Design the stiff hoop that backs the rubber of a replaceable valve seat. It is pressed into an iron pocket, 156 mm bore ±0.03 mm and 56 mm long, with a 10 kN press, and must come out again in a workshop.

Measured from the valve's centre, the seat's lining has an outside diameter of 124.9 mm, and its flared ends have their backs 27.8 mm either side. Leave at least 4 mm of rubber under the lining and at each end; the rubber bonds to the hoop. A 19 mm stem crosses the diameter at mid-width, in a rubber sleeve of 18.4 mm bore that needs a wall of at least 1.5 mm.

Line pressure is 16 bar, 24 on test, and pushes outward through the rubber. The range is -20 to 120 °C, and the hoop must also stand the heat of rubber moulding. 3,000 a year.

Phenolic suits this: it is stiff, stands the rubber mould's heat and is compression moulded close to shape. It is weak in tension, though. Carrying 24 bar alone, the ring would see 2.4 × 133 / 23 = 14 MPa, roughly quadrupled at the stem holes, which take 22 of its 46 mm width, and it breaks from 40 MPa. So the iron must carry the pressure. I turn the outside to 156.1 ±0.03 mm, which is 0.04 to 0.16 mm tight in the pocket at 20 °C.

The bore is 133 mm at mid-width and opens by 1° to each end for the mould, which leaves 4 mm of rubber and an 11.5 mm wall. At 46 mm wide, there is 4.8 mm of rubber at each end. The inner edges are rounded 2 mm. A lead-in 1.5 mm long at both ends starts the ring squarely in the pocket. The stem holes are drilled to 22 mm, which gives the rubber sleeve 1.8 mm of wall.

The part in OpenSCAD (millimetres):

```openscad
// Backing ring.

$fn = 96;

POCKET_D = 156;
DRAFT = 2;
EDGE = 2;
BACKING_ID = 133;
BACKING_W = 46;
BACKING_HOLE = 22;
BACKING_GRIP = 0.1;
BACKING_LEAD = 1.5;
BACKING_CHAMFER = 0.5;
BACKING_OD = POCKET_D + BACKING_GRIP;

// A half section followed by its mirror image about y = 0.
function mirrored(points) = concat(
    points,
    [for (i = [len(points) - 1 : -1 : 0]) if (points[i].y != 0) [points[i].x, -points[i].y]]
);

module backing_section() {
    lean = DRAFT / 2;
    steps = 24;
    // centre of the rounding, tangent to the end face and the leaning bore
    edge_y = BACKING_W / 2 - EDGE;
    edge_x = BACKING_ID / 2 + edge_y * tan(lean) + EDGE / cos(lean);

    polygon(mirrored(concat(
        [[BACKING_OD / 2, BACKING_W / 2 - BACKING_LEAD],
         [BACKING_OD / 2 - BACKING_CHAMFER, BACKING_W / 2]],
        // the two rims of the bore
        [for (i = [0 : steps])
            let (a = 90 + (90 - lean) * i / steps)
            [edge_x + EDGE * cos(a), edge_y + EDGE * sin(a)]],
        [[BACKING_ID / 2, 0]]
    )));
}

module ring() {
    rotate([-90, 0, 0])
        rotate_extrude($fn = 360)
            backing_section();
}

module hole() {
    cylinder(d = BACKING_HOLE, h = 2 * POCKET_D, center = true);
}

difference() {
    ring();
    hole();
}
```
